Under a toy quadcopter's battery tray, a carrier must hold a camera or another accessory of up to 20 g that the owner swaps without tools and can't fit backward; the datum is the middle of the craft on the accessory's top face, nose toward -y. Above it, two 3.4 mm screw bosses end at height 5.1, at y -17 and 5, bars at height 6.6 cross near y -19 and 19, and the tray's floor beside the rear boss is at height 8.6. The accessory has four hooks 5 mm long at y -10 and 8, with toes from x ±7.8 to ±9.3 whose undersides are at height 1.3, a 9 mm wide tab 3.2 high with its rear face at y 20.5, and a 3 mm high rib at x 4.1 to 5.3, from y -12 to 5; it comes up 7 mm behind its place and slides forward, a hard landing loads it with 16 N, and 100,000 carriers are needed a year.

Four lips, 1.1 mm thick, reach under the hooks' toes. Each has a wall at its front that stops the hook, and a window above it through which the mould forms its upper face. The whole carrier is then one ABS moulding from a plain two-plate tool.

To keep the accessory from sliding back, a tongue cut from the 1.1 mm plate drops its barb behind the tab, overlapping it by 1.1 mm. The tongue is 13.5 mm long, so lifting it by that much strains its root by 1.5 x 1.1 x 1.1 / 13.5² = 1.0 %, which ABS stands many times. The bar above stops it after 1.5 mm, before a rough hand can break it.

A rib under the plate, at x -4.1 to -5.3, mirrors the accessory's own. Offered backward, the two ribs meet and the hooks can't rise. Two screws hold the plate, with raised rims round the bosses to locate it.

The model, in CadQuery:

```python
"""Camera mount. z = 0 under the plate, 4 above the accessory's top face. The camera's hooks go up behind the lips and slide forward over them."""

import math
import cadquery as cq

WALL = 1.1  # mouldings
DRAFT, SHUT_OFF = 0.7, 3  # on walls; where steel shuts on steel
LEAD_IN = 0.3
LARGE_CLEAR = 1.8
BOSS_D = 3.4
BOOM_Z = 59
BOOM = 3
SOCKET = BOOM + 2 * WALL
BAY_H = 10.7
TRAY_WALL = WALL
TRAY_H = TRAY_WALL + BAY_H
TRAY_Z = BOOM_Z - SOCKET / 2 - TRAY_H
CAMERA_Z = 31.5
CASE_REAR = 21
CASE_UP = 4.5
TONGUE_W, TONGUE_L, TONGUE_GAP, BARB_RAMP, BARB_L, CAMERA_CATCH = 11, 13.5, 1.1, 1.6, 3, 1.1  # the tray's rear bar stops the tongue
KEY_XS, KEY_YS, KEY_H = (4.1, 5.3), (-12, 5), 3  # ribs on camera and mount, which meet if the camera is offered backward
HOOK_X, HOOK_YS, HOOK_L, HOOK_TOE, HOOK_GAP = 6.7, (-10, 8), 5, 1.5, WALL + 0.2
TAB_H = 3.2
MOUNT_Z, MOUNT_T, MOUNT_HALF, MOUNT_FRONT, MOUNT_SHOULDER, MOUNT_REAR = 40, WALL, 11, -21, -14, 20
MOUNT_SCREW_YS = (-17, 5)


def lean(length, angle=DRAFT):
    return abs(length) * math.tan(math.radians(angle))


def block(xs, ys, zs):
    low, high = zip(*map(sorted, (xs, ys, zs)))
    return cq.Workplane("XY").box(*(b - a for a, b in zip(low, high)), centered=False).translate(low)


def pad(xs, ys, root, tip, draft=DRAFT):
    """An upright rib or window, of the given size at its root and narrowing to its tip."""
    plane = cq.Plane((sum(xs) / 2, sum(ys) / 2, root), (1, 0, 0), (0, 0, 1 if tip > root else -1))
    return cq.Workplane(plane).rect(abs(xs[1] - xs[0]), abs(ys[1] - ys[0])).extrude(abs(tip - root), taper=draft)


def mount_windows():
    """Over each lip, the window through which the mould forms its upper face."""
    lip_top = CAMERA_Z + CASE_UP + HOOK_GAP - MOUNT_Z
    flare = lean(MOUNT_T - lip_top, SHUT_OFF)
    xs = HOOK_X + WALL + 0.15 - flare, HOOK_X + WALL + HOOK_TOE + 0.1 + flare
    return [pad((side * xs[0], side * xs[1]), (y - HOOK_L / 2 - 0.1 - flare, y + HOOK_L / 2 + 0.55 + flare), MOUNT_T, lip_top, SHUT_OFF) for side in (1, -1) for y in HOOK_YS]


edge = [(MOUNT_HALF / 2, MOUNT_FRONT), (MOUNT_HALF, MOUNT_SHOULDER - 1), (MOUNT_HALF, MOUNT_REAR)]
screws = [(0, y) for y in MOUNT_SCREW_YS]
opening = (
    cq.Workplane("XY", origin=(0, sum(MOUNT_SCREW_YS) / 2, 0))
    .rect(2 * KEY_XS[0] - 1, MOUNT_SCREW_YS[1] - MOUNT_SCREW_YS[0] - 8)
    .extrude(MOUNT_T)
    .edges("|Z")
    .fillet(2)
)
mount = (
    cq.Workplane("XY")
    .polyline(edge + [(-x, y) for x, y in edge[::-1]])
    .close()
    .extrude(MOUNT_T)
    .edges("|Z")
    .fillet(2)
    .cut(opening)
    .pushPoints(screws)
    .circle(LARGE_CLEAR / 2)
    .cutThruAll()
)

low, rail = CAMERA_Z + CASE_UP + HOOK_GAP - WALL - MOUNT_Z, HOOK_X + WALL + HOOK_TOE + 0.2
for side in (1, -1):
    mount = mount.union(pad((side * (rail - 0.06), side * (rail + WALL + 0.1)), (MOUNT_SHOULDER, MOUNT_REAR - 2), 0, low))
    for y in HOOK_YS:
        mount = mount.union(block((side * (HOOK_X + WALL + 0.2), side * (rail + 0.3)), (y - HOOK_L / 2 - 0.1 - WALL, y + HOOK_L / 2 + 0.5), (low, 0)))
    mount = mount.union(pad((side * (rail - 3.2), side * (rail - 2)), (MOUNT_SCREW_YS[1] - BOSS_D, MOUNT_SCREW_YS[1] + 1.5), MOUNT_T, TRAY_Z - MOUNT_Z))
for window in mount_windows():
    mount = mount.cut(window)
mount = mount.union(pad([-x for x in KEY_XS], KEY_YS, 0, -KEY_H))

# tongue, whose barb drops behind the camera's tab
tip, drop = CASE_REAR - 0.5, CAMERA_Z + CASE_UP + TAB_H - CAMERA_CATCH - MOUNT_Z
for side in (1, -1):
    mount = mount.cut(block((side * TONGUE_W / 2, side * (TONGUE_W / 2 + TONGUE_GAP)), (tip - TONGUE_L, tip), (0, MOUNT_T)))
barb = [(tip - 1, MOUNT_T), (tip + BARB_L, MOUNT_T), (tip + BARB_L, drop + BARB_RAMP), (tip + 0.7, drop), (tip + 0.2, drop), (tip + 0.1, 0), (tip - 1, 0)]
mount = mount.union(cq.Workplane("YZ", origin=(-TONGUE_W / 2, 0, 0)).polyline(barb).close().extrude(TONGUE_W))

for y in MOUNT_SCREW_YS:
    boss = (
        cq.Workplane("XY", origin=(0, y, MOUNT_T))
        .circle((BOSS_D + 0.35 + 2 * WALL) / 2)
        .extrude(1.2, taper=DRAFT)
        .circle((BOSS_D + 0.3) / 2)
        .cutThruAll()
        .faces(">Z")
        .edges(cq.selectors.RadiusNthSelector(0))
        .chamfer(LEAD_IN)
    )
    mount = mount.union(boss)

result = mount
```
